A camera head weighing 83 g rests with a journal at each end in two open saddles. This part closes a saddle from above so that the head can't lift out, and lets it turn slowly through 45°.

Datum: the journal's axis, and the upright plane through the saddle's two screw holes; distances outboard from that plane.
- Journal: 11.75 mm across, 0 to 2.6 mm. Inboard of 0 it steps up to a 13.8 mm collar that turns with it.
- Saddle: lower half of a 12.0 mm bore, 0.4 to 2.6 mm, its top level with the axis.
- Screw holes: 11 mm in front of and behind the axis, for 2.2 mm screws, in 4.8 mm bosses.
- A motor stands 4.1 mm outboard, a gear with its screw 4.3 mm inboard.
- Lift: up to 10 N, from nudges and the gear.
- 100,000 a year.

The journal slides in this part, so I mould it in acetal, which runs well against other plastics and needs only a little grease. It completes the saddle's 12.0 mm bore and leaves the journal 0.25 mm of play.

The shape is an arch 1.8 mm thick with a flat foot at each end. It is 2.2 mm wide at its base and starts 0.4 mm outboard of the collar, so it does not rub there. The feet spread to 5.3 mm round the screws and stay clear of motor and gear.

Taken as a plain beam over the 22 mm between screws, 10 N gives 55 N mm. At the crown, 2.05 mm wide and 1.8 mm thick, that is about 50 MPa, against roughly 65 for acetal. The arch does better than the beam. The part is the same front to back, so one shape serves both saddles. Turned the wrong way round, it would meet the collar and not close.

The model, in CadQuery:

```python
"""Trunnion cap. Closes a saddle."""

import math
import cadquery as cq

DRAFT = 0.6
EAR_T = 1.8
TOWER_IN_X, TOWER_OUT_X, TOWER_HALF = 35.0, 37.4, 11.0
CAP_SCREW_X = 34.7
TRUNNION_D = 12.0
SMALL_CLEAR = 2.5
SMALL_BOSS = 4.8
SIDES = (1, -1)


def tan(degrees):
    return math.tan(math.radians(degrees))


inner, outer = TOWER_IN_X + 0.1 - CAP_SCREW_X, TOWER_OUT_X - 0.1 - CAP_SCREW_X
grow = 10 * tan(DRAFT)
screws = [(0, b * TOWER_HALF) for b in SIDES]

slab = (
    cq.Workplane("XY")
    .center((inner + outer) / 2, 0)
    .rect(outer - inner - 0.2 + 2 * grow, 30 + 2 * grow)
    .extrude(10, taper=DRAFT)
)
pegs = (
    cq.Workplane("XY")
    .pushPoints(screws)
    .circle((SMALL_BOSS + 0.5) / 2 + EAR_T * tan(DRAFT))
    .extrude(EAR_T, taper=DRAFT)
)
holes = cq.Workplane("XY").pushPoints(screws).circle(SMALL_CLEAR / 2).extrude(EAR_T)
bore = cq.Workplane("YZ").circle(TRUNNION_D / 2).extrude(5, both=True)

cap = (
    cq.Workplane("YZ")
    .circle(TRUNNION_D / 2 + EAR_T)
    .extrude(5, both=True)
    .union(cq.Workplane("XY").box(10, 2 * TOWER_HALF, 2 * EAR_T))
    .intersect(slab)
    .union(pegs)
    .cut(holes)
    .cut(bore)
)

result = cap
```
